The main plate of a printer's carriage stands upright between a horizontal scan rail and a vertical lift, 200 a year. Heights are from the scan rail's axis, widths from the middle. Behind it are two rail blocks at ±31.3, each with M4 threads 26 mm square. In front, two 12 mm wide lift rails at ±31.3 run from -109 to +86, with M3 screws every 25 mm from 10 mm above the lower end; their blocks pass 3 mm above the plate. Also in front: a bearing block, M4 at ±9, +48.5. Behind: a belt clamp, M3 at ±8 and ±19, +38. M8 sensors sit at ±54, +39, and an 8 mm stop pin at 0, -104. A shelf lies on top at +89, M3 at ±16 and ±52. A housing 125 mm wide inside screws to the sides, M3 at -42, -24 and +73. The lift can push 400 N against its stop.

Scan blocks and lift rails share the same ±31.3 mm lines, so the tilting moment of the overhanging head goes straight through the plate from one to the other. The head's weight hangs on the lift's screw, which the bearing block holds midway between the rails. That allows a flat 6 mm plate of 6061, laser-cut to 125 x 205 mm. The shelf's seat and the face holes are milled in one set-up, which brings the lift close to square with the scan. The M4 block screws have 0.5 mm of play in their holes, enough to turn the plate by 0.3°, so the lift rails are squared to the scan rail before the screws are tightened.

The block screws lie 13 mm from each lift rail's centre. Button heads 7.6 mm wide clear the 12 mm rail by 3 mm, and at 2.2 mm high they pass under the lift blocks. No counterbores are needed.

Six millimetres takes the 4.5 mm that the M3 rail screws reach in, one and a half diameters, and leaves 1.5 mm beside the M3 holes tapped into the top and side edges. The thrust block and the stop pin sit in the same plate, so a 400 N push against the stop stays within it. Below the lowest side screws the plate narrows to 84 mm.

The part in CadQuery (millimetres):

```python
"""Carriage plate. Rides on the two blocks and carries the lift rails.

z runs up from the floor, with the scan rail's axis at 212; y runs back from the face that the scan rail stands on.
"""

import cadquery as cq


def pair(u, *vs):
    """Points left and right of the middle."""
    return [(s * u, v) for s in (-1, 1) for v in vs]


def grid(centre, across, along):
    """The four corners of a hole pattern."""
    return [(centre[0] + i * across / 2, centre[1] + j * along / 2) for i in (-1, 1) for j in (-1, 1)]


EDGE_THREAD = {3: 10, 4: 13}  # depth of the holes that are tapped into a plate's edge
CLEAR = {3: 3.4, 4: 4.5, 5: 5.5, 6: 6.6}
DECK_Z = 197
LOW_SLOT_Z = DECK_Z + 15
RAIL_Z = LOW_SLOT_Z
LIFT_STROKE = 120
LIFT_DIP = 10
BLOCK_X = 31.3
BLOCK_H = 28
BLOCK_PITCH = 26
BLOCK_SCREWS = [p for s in (-1, 1) for p in grid((s * BLOCK_X, RAIL_Z), BLOCK_PITCH, BLOCK_PITCH)]
CARRIAGE_T, CARRIAGE_HALF, CARRIAGE_WAIST, CARRIAGE_Z = 6, 62.5, (42, 158), (96, 301)  # plate and shelf
CARRIAGE_BACK = -BLOCK_H
CARRIAGE_MID = CARRIAGE_BACK - CARRIAGE_T / 2
SHELF_SCREWS = [(x, CARRIAGE_MID) for x in (-52, -16, 16, 52)]
CLAMP_SCREWS = [(x, 250) for x in (-19, -8, 8, 19)]
LIMIT_AT = pair(54, 251)
LIFT_RAIL_Z = (103, 298)
LIFT_RAIL_PITCH = 25
LIFT_RAIL_SCREWS = pair(BLOCK_X, *(LIFT_RAIL_Z[0] + 10 + LIFT_RAIL_PITCH * k for k in range(8)))
THRUST_Z = (254, 267)
THRUST_SCREWS = pair(9, sum(THRUST_Z) / 2)
NUT_BLOCK_Z = (THRUST_Z[0] - LIFT_STROKE - 12, THRUST_Z[0] - LIFT_STROKE)
STOP_PIN = (8, 16)
STOP_PIN_AT = (0, NUT_BLOCK_Z[0] - LIFT_DIP - STOP_PIN[0] / 2)
HOUSING_SCREWS = [(CARRIAGE_MID, z) for z in (170, 188, 285)]

(low, top), (waist, step) = CARRIAGE_Z, CARRIAGE_WAIST
half = [(waist, low), (waist, step), (CARRIAGE_HALF, step), (CARRIAGE_HALF, top)]
part = (
    cq.Workplane("XZ", origin=(0, CARRIAGE_BACK, 0))
    .polyline(half + [(-x, z) for x, z in half[::-1]])
    .close()
    .extrude(CARRIAGE_T)
)
for (x, z), radius in zip(half, (6, 4, 3)):
    part = (
        part.edges("|Y")
        .filter(lambda e: abs(abs(e.Center().x) - x) < 0.1 and abs(e.Center().z - z) < 0.1)
        .fillet(radius)
    )

for points, d in (
    (BLOCK_SCREWS + THRUST_SCREWS, CLEAR[4]),
    (CLAMP_SCREWS, CLEAR[3]),
    (LIFT_RAIL_SCREWS, 3),
    (LIMIT_AT, 8),
    ([STOP_PIN_AT], STOP_PIN[0]),
):
    part = part.pushPoints(points).circle(d / 2).cutBlind(CARRIAGE_T)

part = (
    part.copyWorkplane(cq.Workplane("XY", origin=(0, 0, top)))
    .pushPoints(SHELF_SCREWS)
    .circle(3 / 2)
    .cutBlind(-EDGE_THREAD[3])
)
for s in (-1, 1):
    part = (
        part.copyWorkplane(cq.Workplane("YZ", origin=(s * CARRIAGE_HALF, 0, 0)))
        .pushPoints(HOUSING_SCREWS)
        .circle(3 / 2)
        .cutBlind(-s * EDGE_THREAD[3])
    )

result = part
```
